A driven hub is held on a 22 mm gearbox shaft by one screw in the shaft's end. The part wanted spreads the screw's force over the hub's inner web.

- Datum: the web's lower face. The web is 5 mm thick, with a 16 mm eye, and the shaft's end bears on its other side. The hub's keyway, 6 mm wide, cuts through the web on one side, from the eye to 13.8 mm from the axis.
- The web lies at the bottom of a socket 28 mm across and 13 mm deep.
- Screw: M8 x 25, head 13 mm across and 8 high. The head must stay inside the socket.
- Clamping force: 20 kN, held for good, so that friction carries the drive's rated torque.
- The part must never touch the shaft's end, or the web would lose its grip.
- Indoors, 30,000 a year.

The difficulty is the web's eye: the screw head is 13 mm across and the eye 16, so no part of the web lies straight above the head. A flat 4 mm washer would have to bridge that gap by bending.

The washer is therefore stepped. A 27 mm flange, 4 thick, bears on the web and fits the 28 mm socket. A 15 mm boss rises 4 mm more into the eye and makes the middle 8 mm thick where it bridges the hole. The boss stops 1 mm short of the shaft, so all the force goes through the web.

At the boss's edge, leaving out the 6 mm over the keyway, the shear is 20,000 / ((π x 15 - 6) x 4) = 122 MPa. Under the head, between 9 and 13 mm, the pressure is 290 MPa. C45 takes both without hardening.

Flange and head together stand 12 mm high in the 13 mm socket. The washer is turned, drilled and parted from bar, then blackened.

The model, in build123d:

```python
"""End washer. z = 0 is the face under the screw head; the web's lower face lies at z = 4, and the boss points up to the shaft."""

import math
from build123d import *

CLEAR = {3: 3.4, 4: 4.3, 5: 5.5, 6: 6.6, 8: 9}  # ISO 273
LEAD = 0.5
HUB_WEB, HUB_EYE, END_WASHER_D, END_WASHER_T = 5, 16, 27, 4  # the end screw clamps the web to the shaft's end with 20 kN
END_SCREW = 8


def broken(points):
    """A contour of (diameter, z) points; a third number chamfers that corner."""
    out = []
    for k, (d, z, *size) in enumerate(points):
        if not size:
            out.append((d, z))
            continue
        for d2, z2, *_ in (points[k - 1], points[(k + 1) % len(points)]):
            part = size[0] / math.hypot((d2 - d) / 2, z2 - z)
            out.append((d + (d2 - d) * part, z + (z2 - z) * part))
    return out


def section(points):
    """Half the section of a round piece."""
    with BuildSketch(Plane.XZ) as half:
        with BuildLine():
            Polyline(*[(d / 2, z) for d, z in broken(points)], close=True)
        make_face()
    return half.sketch


END_BOSS_D, END_BOSS_TOP = HUB_EYE - 1, END_WASHER_T + HUB_WEB - 1  # it stiffens the washer across the web's eye, and stops short of the shaft
END_WASHER = [(CLEAR[END_SCREW], 0), (END_WASHER_D, 0), (END_WASHER_D, END_WASHER_T, LEAD), (END_BOSS_D, END_WASHER_T), (END_BOSS_D, END_BOSS_TOP, LEAD), (CLEAR[END_SCREW], END_BOSS_TOP)]

with BuildPart() as washer:
    revolve(section(END_WASHER), Axis.Z)

result = washer.part
```
